- Back half of the case for the spring drive of a 690 V fuse switch. It must insulate and resist flame.
- X right and Y up from the handle shaft's axis, Z forward from the back face.
- Front half: joins at Z 33 on a 37 x 104 mm outline. Screws, 2.9 mm, at (-14, ±32.5) and (13.5, ±47.6).
- Handle shaft: 12.2 mm end. Round it, from Z 3.2, turns a cam's 15 mm hub. Flat spring guides sweep past the hub, their backs at Z 7.35.
- Cam plate (Z 14.8 to 18.2, radius 16): stops after 120° on faces 17° either side of -X, drawn from (-5.6, -1). 2.4 N m rests there.
- Two rocking spring pivots, 5 mm, Z 2.2 to 14.4, at Y ±47: 270 N outward each, 20,000 strokes.
- Cross shaft at Z 33: journals 26 mm (left side) and 19.5 mm (right).
- Right side: M3 tie screws at Y ±41.5, Z 5.5, each inside a 5.6 mm peg that enters the wall by 1 mm.
- Back: feet 11.5 mm wide, screws at (-12, ±48.5).
- 30,000 a year.

The case has to hold two strong springs and stop a cam, yet insulate. Injection-moulded PA6-GF30 V0 does this in one piece, with 2 mm walls at the joint.

- **Joint:** it runs through the cross shaft's axis, so each frame carries half of both bearings and the shaft is laid in.
- **Spring cradles:** 5.4 mm bores, open toward the centre by only about 4 mm, so the 5 mm pivots cannot slip out. Pressure is 270 / (5 x 11.8) = 4.6 MPa.
- **Cam stop:** a wedge that grows from both floor and side wall, which is stiffer than a free-standing post. It takes about 2,400 / 13.4 = 180 N, plus the cam's blow, which needs testing.
- **Centre ring:** its 15.6 mm bore clears the cam's hub, which runs on the handle shaft, by 0.3 mm all round, and its rim, 0.25 mm behind the spring guides, stops them slipping back.
- **Screw bosses:** cored from both ends, which avoids thick plastic.
- **Foot recesses:** 11.7 mm wide and 0.8 mm deep, so that one screw holds each foot straight.

Two slides in the mould form the flat sides and their holes.

The model, in CadQuery:

```python
"""Rear frame."""

from math import radians, tan
import cadquery as cq

FRAME_W = 37
HALF_H = 52
WALL = 2
DRAFT = 0.6
CORNER_R = 1.2
SPLIT = 33
RING_D = 26
SPLINE_D = 19.5
SEAT_Y = 47
SPRING_Z = 8.3
SEAT_D = 5
CAM_Z = 16.5
STOP = (-5.6, -1)
STOP_ANGLE = 17
FOOT_IN = 6.5
FOOT_SUNK = 0.8
FOOT_SCREW = 48.5
FRAME_SCREWS = [(x, s * y) for x, y in ((-14, 32.5), (13.5, 47.6)) for s in (1, -1)]
PEG_D = 5.6
PEG_H = 1
TIES = [(-27.5, s * 41.5) for s in (1, -1)]
SIDES = (1, -1)


def pad(x0, x1, y0, y1, z0, z1, taper=DRAFT):
    """A pad or pocket from z0 that narrows toward z1 by its draft."""
    return (
        cq.Workplane("XY", origin=((x0 + x1) / 2, (y0 + y1) / 2, z0))
        .rect(abs(x1 - x0), abs(y1 - y0))
        .extrude(z1 - z0, taper=taper)
    )


def post(d, z0, z1, points=((0, 0),)):
    """A round pad or pocket."""
    height = abs(z1 - z0)
    cone = cq.Solid.makeCone(
        d / 2,
        d / 2 - height * tan(radians(DRAFT)),
        height,
        cq.Vector(0, 0, 0),
        cq.Vector(0, 0, z1 - z0),
    )
    return (
        cq.Workplane("XY", origin=(0, 0, z0))
        .pushPoints(points)
        .eachpoint(lambda loc: cone.moved(loc), True, True)
    )


def rod(d, points, x0, x1):
    """Pins or holes along X, at points (y, z)."""
    return (
        cq.Workplane("YZ", origin=(x0, 0, 0))
        .pushPoints(points)
        .circle(d / 2)
        .extrude(x1 - x0)
    )


w = FRAME_W / 2
top = HALF_H - SPLIT * tan(radians(DRAFT))
tie_holes = [(y, SPLIT + x) for x, y in TIES]

# A tray from the split to its face, with round inside corners
room = pad(WALL - w, w - WALL, WALL - HALF_H, HALF_H - WALL, SPLIT, WALL)
frame = (
    cq.Workplane("YZ")
    .polyline([(HALF_H, SPLIT), (top, 0), (-top, 0), (-HALF_H, SPLIT)])
    .close()
    .extrude(w, both=True)
    .cut(room.edges("not >Z").fillet(CORNER_R))
)

# Screw bosses, blocks for the tie inserts and half of each bearing
frame = frame.union(post(7.4, WALL - 1, SPLIT, FRAME_SCREWS))
for s, (x, y) in zip(SIDES, TIES):
    frame = frame.union(pad(10.2, w - 1, y - 4.2, y + 4.2, WALL, SPLIT + x + 4))
    frame = frame.union(pad(14, w - 1, s * 47, s * 51, WALL, SPLIT))
frame = frame.cut(rod(RING_D + 0.3, [(0, SPLIT)], -w, -14))
frame = frame.cut(rod(SPLINE_D + 0.3, [(0, SPLIT)], 14, w))

frame = (
    frame.union(post(18.4, 1, SPRING_Z - 1.2))  # track under the spring guides
    .cut(post(15.6, SPRING_Z - 1.2, 3.1))
    .cut(post(12.5, 3.1, 0))
)

stop = (
    cq.Workplane("XY", origin=(*STOP, 1))
    .polyline([(-x, s * x * tan(radians(STOP_ANGLE))) for x, s in ((5.2, 1), (12, 1), (12, -1), (5.2, -1))])
    .close()
    .extrude(CAM_Z + 1, taper=DRAFT)
)
frame = frame.union(stop)

for s in SIDES:
    # cradles of the spring seats
    frame = frame.union(pad(-4.2, 4.2, s * (SEAT_Y - 1.8), s * (HALF_H - 1), 1, 14))
frame = frame.cut(post(SEAT_D + 0.4, 14, WALL, [(0, s * SEAT_Y) for s in SIDES]))

frame = frame.cut(post(2.45, SPLIT, 20, FRAME_SCREWS))
frame = frame.cut(post(3.4, 0, 18, FRAME_SCREWS))

# Peg sockets and holes for heat-set inserts in the right wall
frame = frame.cut(rod(PEG_D + 0.2, tie_holes, w - PEG_H, FRAME_W))
frame = frame.cut(rod(4, tie_holes, 11.5, FRAME_W))

for s in SIDES:
    x, y = FOOT_IN - w, s * FOOT_SCREW
    frame = (
        frame.union(pad(x - 5.5, x + 3, y - s * 3, y + s * 2.5, 1, 9))
        .cut(post(2.5, 0, 9, [(x, y)]))
        .cut(pad(x - 5.85, x + 5.85, y - s * 4.6, y + s * 5, 0, FOOT_SUNK, taper=0))
    )
frame = frame.cut(rod(5.8, tie_holes, -w, 1.4 - w))
frame = frame.cut(rod(2.6, [(44, 15), (37, 21)], -w, 3 - w))

result = frame
```
